- Rear part of the cover over a robot's right shoulder. It is fixed to the arm, and moves with it as the arm lifts sideways from 0 to 120 degrees.
- Datum: lift axis along x (forward), y outward, z up; x = 0 is the arm's middle.
- Fixed to an arm plate whose rear face is at x = -36.35, with M3 threads at (y 24, z -61) and (46, -76).
- Front part: meets at x = 25, with pilots for 2.9 mm tapping screws at (0, -80), (85, -78) and (83, -22).
- Shoulder yoke: does not lift with the arm. It is 62 high from 40 mm inboard, and a motor cover of 46 mm radius surrounds the axis behind it.
- Upper arm cover: top at z = -94, turns under this part.
- Stay within 110 mm outboard.
- 10 a year, indoors.

Seen from the cover, the yoke swings through 120 degrees, from inboard to up and outward. Everything in its way has to be open. The cover is cut away through a sector from 12 degrees above the outward direction, over the top, to 48 degrees below the inboard one. A 53 mm radius round the axis is also free, which leaves 7 mm to the motor cover. What remains is an apron over the outside and below.

It ends at z = -91, 3 mm above the turning upper arm. Its outer side reaches about 94 mm.

Two bosses stand on the arm plate and take M3 screws from behind. The three screws for the front part also go in from behind, through tunnels, so no heads show in front. This part goes on first, and the front part closes against it without a gap.

Such an open, curved shell is sintered in PA12 and painted. Its wall is 2.5 mm, measured square to the lift axis. Where the rear slopes steeply toward the inboard side, from x = -62 to -46, that leaves only 1.3 to 1.6 mm of true thickness. That can still be sintered, and carries little more than the cover itself. Shallow grooves mark its outside, and leave about 1.5 mm under them. Thinnest are the mouths of the three tunnels: they come out at a slant through the walls, so their edges taper to nothing, and are sanded blunt before painting.

The part in CadQuery (millimetres):

```python
"""Right cap rear. The left one is drawn, with y outward, and mirrored at the end: the result's outside faces -y."""

import math
import cadquery as cq

CLEAR = {2: 2.4, 3: 3.4, 4: 4.5, 5: 5.5, 6: 6.6, 8: 9, 10: 11}
FORMING = {2.2: (1.7, 2.6, 5), 2.9: (2.3, 3.3, 6.2), 4.2: (3.3, 4.7, 9)}  # thread-forming screw: pilot, clearance, room for its head
WALL, CLAM_SEAT = 2.5, 4.5  # printed wall; from the halves' seam to the screws' heads
FLANGE_OUT = 12
CHEEK = 10
SPAN, EAR = 60, 6.35  # between the side plates of an arm link; thickness of the lift ears
CHEEK_IN = SPAN / 2 + EAR + FLANGE_OUT - CHEEK
CAP_SCREWS = [(24, -61), (46, -76)]
WEB_HALF = CHEEK_IN + CHEEK + 3
CAP = [(-78, 34, 86, -16, 12), (-62, 8, 92, -8, 6), (-46, -12, 93, -6, 4), (-10, -34, 95, -2, 0), (44, -36, 94, 0, 0), (60, -33, 90, -4, 3), (69, -24, 80, -12, 12), (72, -14, 68, -22, 22)]  # x, inner side, outer side, outer shoulder, drop of the crown
CAP_FOOT, CAP_SPLIT = -91, 25
CAP_SPOTS = [(0, -80), (85, -78), (83, -22)]
GROOVE = 1
CAP_SEAMS = [((-66, -5), (60, -5)), ((60, -5), (2, -46))]
Z = cq.Vector(0, 0, 1)


def polar(r, angle):
    return r * math.cos(math.radians(angle)), r * math.sin(math.radians(angle))


def bore(x, spots, d, depth):
    """Cylinders at spots (y, z), from x to the rear."""
    return cq.Workplane("YZ", origin=(x, 0, 0)).pushPoints(spots).circle(d / 2).extrude(-depth)


def blended(corners, shares, x):
    """A closed section through corners (y, z). shares: the share of each side that a corner takes up."""
    points = [cq.Vector(x, y, z) for y, z in corners]
    arcs = []
    for k, (p, s) in enumerate(zip(points, shares)):
        before, after = points[k - 1], points[(k + 1) % len(points)]
        arcs.append([p + (before - p) * s, p, p + (after - p) * s])
    edges = []
    for a, b in zip(arcs, [*arcs[1:], arcs[0]]):
        edges += [cq.Edge.makeBezier(a), cq.Edge.makeLine(a[2], b[0])]
    return cq.Wire.assembleEdges(edges)


def inset(corners, by):
    """An anticlockwise outline with every side moved inward."""
    points, out = [cq.Vector(*p) for p in corners], []
    for k, p in enumerate(points):
        a, b = (Z.cross(d.normalized()) for d in (p - points[k - 1], points[(k + 1) % len(points)] - p))
        q = p + (a + b) * (by / (1 + a.dot(b)))
        out.append((q.x, q.y))
    return out


def body(rows, wall):
    """About the lift axis, with x from the arm's axis."""
    wires = []
    for k, (x, inner, outer, shoulder, drop) in enumerate(rows):
        corners = [
            (max(inner, -20) + 18, -112),
            (outer - 3, -112),
            (outer, -45),
            (outer - 7, shoulder + 4),
            (max(34, inner + 22), 50 - drop),
            (inner, 38 - drop),
            (inner + 2, -32),
        ]
        x += wall * ((k == 0) - (k == len(rows) - 1))
        wires.append(blended(inset(corners, wall) if wall else corners, [0.1, 0.1, 0.3, 0.3, 0.45, 0.45, 0.3], x))
    return cq.Workplane(obj=cq.Solid.makeLoft(wires, True))


ear = -(SPAN / 2 + EAR)
pilot, clear, head = FORMING[2.9]

# the room inside, less the bosses for the screws
room = (
    body(CAP[:-1], WALL)
    .cut(bore(ear, CAP_SCREWS, 10, 60))
    .cut(bore(CAP_SPLIT + 150, CAP_SPOTS, head + 3.2, 300))
)

# the rear half, above the foot
rear = cq.Workplane(origin=(-100, -100, CAP_FOOT)).box(100 + CAP_SPLIT, 250, 200, centered=False)

# grooves in the outer side
grooves = cq.Workplane()
for (x0, z0), (x1, z1) in CAP_SEAMS:
    grooves = grooves.union(
        cq.Workplane("XZ", origin=((x0 + x1) / 2, 70, (z0 + z1) / 2))
        .slot2D(math.hypot(x1 - x0, z1 - z0) + 3, 3, math.degrees(math.atan2(z1 - z0, x1 - x0)))
        .extrude(-30)
    )
grooves = grooves.cut(body(CAP, GROOVE))

# room for the yoke through the whole lift
yoke = (
    cq.Workplane("YZ", origin=(-90, 0, 0))
    .circle(53)
    .extrude(90 + WEB_HALF + 2)
    .union(
        cq.Workplane("YZ", origin=(-90, 0, 0))
        .polyline([(0, 0), polar(200, 12), (0, 200), (-200, 0), polar(200, 228)])
        .close()
        .extrude(90 + WEB_HALF + 2)
    )
)

left = (
    body(CAP, 0)
    .cut(room)
    .intersect(rear)
    .cut(grooves)
    .cut(yoke)
    .cut(bore(CAP_SPLIT, CAP_SPOTS, clear, CLAM_SEAT + 1))
    .cut(bore(CAP_SPLIT - CLAM_SEAT, CAP_SPOTS, head, 200))
    .cut(bore(ear, CAP_SCREWS, CLEAR[3], 5))
    .cut(bore(ear - 3, CAP_SCREWS, 6.4, 60))
)

result = left.mirror("XZ")
```
